A servo motor's encoder sits in an open-backed aluminium end piece. This part closes the opening against dust and comes off whenever the encoder is changed.

Sizes are from the end piece's rear face, on the shaft axis:
- opening 128.8 mm in diameter and 4.5 mm deep, widened to 133.8 mm over the first 1.5 mm;
- eight M4 threads at (±63.6, ±29.7) and (±29.7, ±63.6);
- the outline there is an octagon, 139.4 mm across its level and upright flats and 137 mm across the slanting ones, with a lobe round each thread, its corner at (±69.7, ±35.5) or (±35.5, ±69.7) and rounded to 6 mm; the top flat is raised to 74.3 mm from the axis for the connectors;
- the encoder, 50 mm across, ends 2 mm inside the face.

The seal is an O-ring of 2 mm cord, and it should stay on this part during removal. No load but handling; about 120 °C. The motor's length is limited, so every millimetre behind the face counts. 3,000 a year, the same for all motor lengths.

Length is scarce, so the cover is a 2 mm plate. Pressure die casting in A380 fills a wall that thin over 139 mm and leaves little to machine: the sealing face, the lip and the holes, in one set-up.

A lip 128.6 mm across and 3.5 mm high enters the opening with 0.1 mm of play a side and centres the cover. A solid lip would be a thick ring in a thin plate, so a groove on the outside follows it and keeps most of the wall near 2 mm. The groove's outer flank slopes, though, and leaves about 4.4 mm at the lip's outer edge. Pores can form there: the lip bears no load, but the machined sealing face beside it must show none under the O-ring. The groove also stiffens the plate.

The O-ring is stretched on the lip, so it comes away with the cover. The 1.5 mm step in the end piece squeezes it by 25%. Inside the lip the panel stays level with the sealing face, which preserves the 2 mm to the encoder. The outline follows the octagon, with a lobe round each screw.

CAD program (build123d, mm):

```python
"""Rear cover."""

import functools
import math
from build123d import *

LEAD_IN = 0.5
COVER_STOCK = 0.5
BELL_HALF = 69.7
OCTAGON_DIAGONAL, LOBE_HALF, LOBE_R = 68.5, 35.5, 6
COVER_SCREW = (63.6, 29.7)
COVER_T = 2
RING_OUTER, RING_BOTTOM, RING_DEPTH, PANEL_R = 62.5, 57, 3.5, 52
COVER_SEAT_D = 128.8
COVER_LIP_H = 3.5
CLEARANCE = {2.5: 2.9, 3: 3.4, 4: 4.5, 5: 5.5}


def eight(spot):
    """A spot and its images in the axes and diagonals, counter-clockwise."""
    a, b = spot
    return [(a, b), (b, a), (-b, a), (-a, b), (-a, -b), (-b, -a), (b, -a), (a, -b)]


def all_round(quarter):
    """The corners of the first quadrant, mirrored into a whole outline."""
    upper = quarter + [(-x, y, r) for x, y, r in quarter[::-1]]
    return upper + [(x, -y, r) for x, y, r in upper[::-1]]


def profile(corners, plane=Plane.XY):
    """A face through corners (x, y) or (x, y, radius)."""
    points, runs = [Vector(c[0], c[1]) for c in corners], []
    for k, here in enumerate(points):
        radius = corners[k][2] if len(corners[k]) > 2 else 0
        back, on = (points[k - 1] - here).normalized(), (points[(k + 1) % len(points)] - here).normalized()
        half = math.radians(back.get_angle(on)) / 2
        reach, sag = radius / math.tan(half), radius / math.sin(half) - radius
        runs.append([here + back * reach, here + (back + on).normalized() * sag, here + on * reach] if radius else [here])
    edges = []
    for run, following in zip(runs, runs[1:] + runs[:1]):
        edges += [Edge.make_three_point_arc(*run)] if len(run) > 1 else []
        edges.append(Edge.make_line(run[-1], following[0]))
    return plane * Face(Wire(edges))


def section(corners):
    """A half section (radius, z) to revolve about z."""
    return profile(corners, Plane.XZ)


def octagon_corners(half, grow=0, pad=None):
    """The octagon with a lobe at each cover screw; with pad, its top rises to that height."""
    lobe = LOBE_HALF + grow
    notch = (OCTAGON_DIAGONAL + grow) * math.sqrt(2) - lobe
    corners = all_round([(half, lobe, LOBE_R), (notch, lobe, LOBE_R), (lobe, notch, LOBE_R), (lobe, half, LOBE_R)])
    return [(x, pad, 1) if pad and y == half else (x, y, r) for x, y, r in corners]


COVER_LIP_R = COVER_SEAT_D / 2 - 0.1


@functools.cache
def cover_casting():
    """Pressure die casting. The ring groove shows inside as the lip that centres the cover."""
    outside, bottom = -COVER_T, RING_DEPTH - COVER_T
    with BuildPart() as casting:
        loft([profile(octagon_corners(BELL_HALF), Plane.XY.offset(COVER_STOCK)),
              profile(octagon_corners(BELL_HALF - 0.2, -0.2), Plane.XY.offset(outside))], ruled=True)
        Cylinder(COVER_LIP_R, 10, mode=Mode.SUBTRACT)
        revolve(section([
            (0, outside), (PANEL_R + 1, outside, 11), (RING_BOTTOM + 0.5, bottom + 0.8, 1.5), (RING_OUTER, outside, 0.5),
            (COVER_LIP_R + 0.6, outside), (COVER_LIP_R + 0.6, COVER_STOCK), (COVER_LIP_R + 0.3, COVER_LIP_H, 0.3),
            (RING_BOTTOM - 1.5, COVER_LIP_H, 2), (PANEL_R - 1.5, 0, 8), (0, 0)]), Axis.Z)
    return casting.part


with BuildPart() as cover:
    add(cover_casting())
    revolve(section([(85, 0), (COVER_LIP_R, 0), (COVER_LIP_R, COVER_LIP_H - LEAD_IN), (COVER_LIP_R - 1, COVER_LIP_H + LEAD_IN),
                     (85, COVER_LIP_H + LEAD_IN)]), Axis.Z, mode=Mode.SUBTRACT)
    with Locations(eight(COVER_SCREW)):
        Cylinder(CLEARANCE[4] / 2, 10, mode=Mode.SUBTRACT)

result = cover.part
```
